This is the floor plate of a small round robot, 200 a year, used indoors; every other unit mounts on it. From its centre, with x along the axle, +y to the tail and heights from the inner face, it meets: a drum of 130 mm outside and 125 mm bore, with 2.9 mm screws into 8 mm bosses at (±40, ±40); two warm-running gearmotors lying on the inner face along x, 12 wide and 10 high, gearboxes 52 to 61 mm out and round-sided 15 mm cans inboard; a caster on the floor side with M3 screws at y = 40 and 60; a 3 mm lamp at y = -60 with a two-core lead; and a controller and battery deck 5 mm up, with M3 screws at (±15, -15), (±15, 5) and (±23, 35) and a module pressed in at (0, 20). Add-on boards use M3 on a 10 mm pitch. Sensors with 8 mm heads look down 56 mm out, 22.5 degrees either side of the centre line, at both ends. A hand may press its centre with 50 N.

I print the plate in PETG, which bears the motors' warmth, with its flat floor side on the bed so that everything else grows upward.

It is 2.5 mm thick. With 50 N at the centre and the drum's edge as support, the middle section, 34 mm wide net of holes, sees about 29 MPa. PETG carries roughly 45.

The 3.2 mm grid holes also take cable ties round the motor cans, at x = ±40 and ±50. Cheeks 4 mm high, with 0.25 mm play, line up each gearbox. Stops 1.4 mm high catch its rear corners, and the can's rounded sides pass through the 10.2 mm gap between them.

Six 8 mm posts hold heat-set M3 inserts in blind holes, and four ribs back the controller where the module is pressed in. Four lips centre the drum with 0.3 mm play. The lamp is a push fit in 2.95 mm, and an open cleat holds its lead. Four 9.5 mm square cutouts serve the sensors. There are also four long slots and two motor windows.

CAD program (build123d, mm):

```python
"""Plate. z = 0 is the inner face; the floor side is +z."""

from build123d import *

UP = (Align.CENTER, Align.CENTER, Align.MIN)
DOWN = (Align.CENTER, Align.CENTER, Align.MAX)
SIDES = (-1, 1)
M3_CLEAR = 3.4
LEAD_IN = 0.4
EDGE_BREAK = 0.3
BODY_D = 130
WALL = 2.5
BORE_R = BODY_D / 2 - WALL
BOSS_D = 8
PLATE_T = 2.5
PITCH, GRID_D = 10, 3.2
GRID_ROWS = {0: (0, 1, 2, 4, 6), 1: (0, 1, 2, 4, 5, 6), 2: (0, 1, 2, 3, 4, 5), 3: (2, 3, 4, 5), 4: (0, 1, 2, 3), 5: (0,), 6: (0, 1)}  # one quarter
SLOT_L, SLOT_W, SLOT_OUT = 33, 10, 30
SQUARE, SQUARE_OUT, SQUARE_ANGLE = 9.5, 56, 22.5
MOTOR_WINDOW, MOTOR_WINDOW_OUT = 10, 50
SCREW_SQUARE = 80
LIP_W, LIP_H, LIP_PLAY, LIP_ANGLE, LIP_SPAN = 2, 2, 0.3, 27, 16  # centre the drum
CHEEK_L, CHEEK_T, CHEEK_H, CRADLE_PLAY = 9.2, 2, 4, 0.25  # gearbox cradle
BUTTRESS_X, BUTTRESS_L, BUTTRESS_W = 55, 6, 2.5  # backs each cheek between two grid holes
STOP_L, STOP_H, STOP_GAP = 3, 1.4, 10.2  # behind the gearbox's rear corners
POST_H = 5
INSERT_D = 4
INSERT_HOLE = 6
RIB_COUNT, RIB_L, RIB_T = 4, 9, 2  # under the controller, between the Nano's rows of pins
LAMP_CLEAT = (-5, -44)
CORE_D = 0.8
CLEAT_W, CLEAT_T, CLEAT_H, CLEAT_PLAY = 6, 3, 5.5, 0.2
CASTER_Y = 50
EAR_SPAN = 20
MOTOR_W = 12
MOTOR_X = 61
GEARBOX_L = 9
LED_Y = -60
LED_HOLE_D = 2.95  # a push fit
BOARD_SCREWS = ((-15, -15), (15, -15))
FRONT_LEGS = ((-15, 5), (15, 5))
REAR_LEGS = ((-23, 35), (23, 35))
NANO_AT = (0, 20)
PLATE_SCREWS = [(i * SCREW_SQUARE / 2, j * SCREW_SQUARE / 2) for i in SIDES for j in SIDES]
CASTER_SCREWS = [(0, CASTER_Y + s * EAR_SPAN / 2) for s in SIDES]
POSTS = BOARD_SCREWS + FRONT_LEGS + REAR_LEGS
GRID = sorted({(sx * i * PITCH, sy * j * PITCH) for j, row in GRID_ROWS.items() for i in row for sx in SIDES for sy in SIDES})


def cleat_outline(core_d):
    """A keyhole for two cores side by side; they are pressed in one at a time, through the slit toward +y."""
    with BuildSketch(mode=Mode.PRIVATE) as outline:
        Rectangle(CLEAT_W, CLEAT_H)
        Circle(core_d + CLEAT_PLAY, mode=Mode.SUBTRACT)
        Rectangle(core_d, CLEAT_H, align=(Align.CENTER, Align.MIN), mode=Mode.SUBTRACT)
    return outline.sketch


with BuildPart() as plate:
    Cylinder(BODY_D / 2, PLATE_T, align=UP)
    chamfer(plate.edges().sort_by(Axis.Z)[-1], EDGE_BREAK)
    with BuildSketch():
        with Locations(*(p for p in GRID if p not in (*CASTER_SCREWS, (0, LED_Y)))):
            Circle(GRID_D / 2)
        with Locations((0, LED_Y)):
            Circle(LED_HOLE_D / 2)
        with Locations(*PLATE_SCREWS, *CASTER_SCREWS):
            Circle(M3_CLEAR / 2)
        with PolarLocations(SLOT_OUT, 4):
            SlotOverall(SLOT_L, SLOT_W, rotation=90)
        for side in SIDES:
            with PolarLocations(SQUARE_OUT, 2, start_angle=90 + side * SQUARE_ANGLE):
                Rectangle(SQUARE, SQUARE)
        with PolarLocations(MOTOR_WINDOW_OUT, 2):
            Rectangle(MOTOR_WINDOW, MOTOR_WINDOW)
    extrude(amount=PLATE_T, mode=Mode.SUBTRACT)

    # Four lips that enter the drum's bore
    lip_r = BORE_R - LIP_PLAY
    for angle in (LIP_ANGLE, 180 - LIP_ANGLE, 180 + LIP_ANGLE, -LIP_ANGLE):
        with BuildSketch(Plane.XZ.rotated((0, 0, angle - LIP_SPAN / 2))):
            Polygon((lip_r - LIP_W, 0), (lip_r - LIP_W, -LIP_H), (lip_r - LEAD_IN, -LIP_H), (lip_r, LEAD_IN - LIP_H), (lip_r, 0), align=None)
        revolve(axis=Axis.Z, revolution_arc=LIP_SPAN)

    # Cheeks beside each gearbox keep it on the axle's line, and low stops behind it take the inward thrust
    inner, rear = MOTOR_W / 2 + CRADLE_PLAY, MOTOR_X - GEARBOX_L - CRADLE_PLAY
    outer = inner + CHEEK_T
    for start in (rear, -rear - CHEEK_L):
        with BuildSketch(Plane.YZ.offset(start)):
            Polygon((inner, 0), (inner, LEAD_IN - CHEEK_H), (inner + LEAD_IN, -CHEEK_H), (outer, -CHEEK_H), (outer, 0), align=None)
            mirror(about=Plane.YZ)
        extrude(amount=CHEEK_L)
    for side in SIDES:
        with BuildSketch(Plane.YZ.offset(side * BUTTRESS_X)):
            Polygon((outer, 0), (outer, -CHEEK_H), (outer + BUTTRESS_W, 0), align=None)
            mirror(about=Plane.YZ)
        extrude(amount=BUTTRESS_L / 2, both=True)
    with GridLocations(2 * rear - STOP_L, STOP_GAP / 2 + outer, 2, 2):
        Box(STOP_L, outer - STOP_GAP / 2, STOP_H, align=DOWN)

    # Posts with heat-set inserts for the controller and the deck
    with Locations(*POSTS):
        Cylinder(BOSS_D / 2, POST_H, align=DOWN)
    with Locations(Plane.XY.offset(-POST_H).reverse()):
        with Locations(*((x, -y) for x, y in POSTS)):
            CounterSinkHole(INSERT_D / 2, INSERT_D / 2 + EDGE_BREAK, INSERT_HOLE, 90)

    # Ribs back the controller where the Nano is pressed in
    with Locations(NANO_AT), GridLocations(PITCH, 0, RIB_COUNT, 1):
        Box(RIB_T, RIB_L, POST_H, align=DOWN)

    # The lamp's lead-in, and a cleat for its lead
    with Locations((0, LED_Y)):
        Cone(LED_HOLE_D / 2 + EDGE_BREAK / 2, LED_HOLE_D / 2, EDGE_BREAK, align=UP, mode=Mode.SUBTRACT)
    extrude(Plane((*LAMP_CLEAT, -CLEAT_H / 2), x_dir=(1, 0, 0), z_dir=(0, 1, 0)) * cleat_outline(CORE_D), amount=CLEAT_T / 2, both=True)

result = plate.part
```
